Needed: the last wheel of a small reduction train, fixed to the shaft that drives a toy's legs. Positions are along the shaft from the toy's middle plane.
- Shaft: 2 mm steel, knurled from 1.7 to 3.3. The wheel must turn it without slipping.
- Driving pinion: 12 teeth, module 0.4, 20°, shift 0.4, tip radius 2.94, root 1.95, 10.6 mm away, from -1.9 to 3.8.
- Reduction: between 3 and 4.
- Torque: up to 5 mN m at about 95 rpm.
- Endwise: a loose gear on the same shaft ends at 0.2 and a fixed bearing face stands at 4.35. This wheel keeps the shaft in place between them.
- A fixed shaft passes 8.9 mm from the axis, measured to its surface.
- 50,000 a year.

At 10.6 mm and module 0.4, 41 teeth suit the pinion's 12 and give 3.4 to 1. The pinion has a positive shift, so the wheel takes -0.35, which also brings its tip radius to 8.5 mm and lets it pass the fixed shaft by 0.4 mm.

The wheel is moulded in acetal and pressed on the knurl. Its bore is 0.05 mm tight, and the knurl bites where the wheel is broadest. At 5 mN m the grip has to carry 5 N at the shaft's surface.

The teeth are 1.6 mm wide, from 1.7 to 3.3, inside the pinion's length, so the mesh stays full whatever the float. Hubs of 4.2 mm run on to 0.35 and 4.2. They act as spacers, with 0.15 mm to the loose gear and to the bearing face, and save a clip on the shaft. They also lengthen the bore to 3.85 mm, which holds the wheel square.

CAD program (CadQuery, mm):

```python
"""Output gear."""

from math import acos, cos, degrees, pi, radians, sin, tan
import cadquery as cq

DRAFT = 0.7
SLOPE = tan(radians(DRAFT))
KNURL_TIGHT = 0.05
FLOAT = 0.15
LEAD_IN = 0.3
SHAFT_D = 2
BOSS_D = 4.2
PRESSURE_ANGLE, BACKLASH = 20, 0.04
OUTPUT_WHEEL = (0.4, 41, -0.35, 8.5, 7.5)
CROWN_END = 0.2
COMPOUND_END = 4.2
OUTPUT_FACE = (1.7, 3.3)


def polar(radius, angle):
    return radius * cos(radians(angle)), radius * sin(radians(angle))


def turned(steps):
    """A round feature from its (diameter, level) steps."""
    points = [(0, steps[0][1]), *[(d / 2, level) for d, level in steps], (0, steps[-1][1])]
    return cq.Workplane("XZ").polyline(points).close().revolve(360, (0, 0), (0, 1))


def boss(d, root, end):
    """A drafted post, d across at its end."""
    return turned([(d + 2 * SLOPE * abs(end - root), root), (d, end)])


def bore(d, start, end):
    """A through hole with a lead-in at each end."""
    return turned([(d + LEAD_IN, start), (d, start + LEAD_IN), (d, end - LEAD_IN), (d + LEAD_IN, end)])


def tooth_angle(gear, radius):
    """Half the angle that an involute tooth fills at this radius."""
    module, teeth, shift, *_ = gear
    pitch, alpha = module * teeth / 2, radians(PRESSURE_ANGLE)
    beta = acos(min(pitch * cos(alpha) / radius, 1))
    return (module * (pi / 2 + 2 * shift * tan(alpha)) - BACKLASH) / (2 * pitch) + tan(alpha) - alpha - tan(beta) + beta


def toothed(gear, level):
    """The outline of a spur gear, with a tooth on +X."""
    module, teeth, _, tip, root = gear
    foot = max(module * teeth / 2 * cos(radians(PRESSURE_ANGLE)), root)
    flank = [(r, degrees(tooth_angle(gear, r))) for r in (root, foot, (foot + tip) / 2, tip)]
    outline = cq.Workplane("XY", origin=(0, 0, level)).moveTo(*polar(root, -flank[0][1]))
    for k in range(teeth):
        rise, fall, following = (
            [polar(r, 360 * n / teeth + way * a) for r, a in flank] for n, way in ((k, -1), (k, 1), (k + 1, -1))
        )
        if foot > root:
            outline = outline.lineTo(*rise[1])
        outline = outline.threePointArc(rise[2], rise[3]).lineTo(*fall[3]).threePointArc(fall[2], fall[1])
        if foot > root:
            outline = outline.lineTo(*fall[0])
        if k < teeth - 1:
            outline = outline.lineTo(*following[0])
    return outline.close()


def spur(gear, start, end):
    return toothed(gear, start).extrude(end - start)


result = (
    spur(OUTPUT_WHEEL, *OUTPUT_FACE)
    .union(boss(BOSS_D, OUTPUT_FACE[0], CROWN_END + FLOAT))
    .union(boss(BOSS_D, OUTPUT_FACE[1], COMPOUND_END))
    .cut(bore(SHAFT_D - KNURL_TIGHT, CROWN_END + FLOAT, COMPOUND_END))
)
```
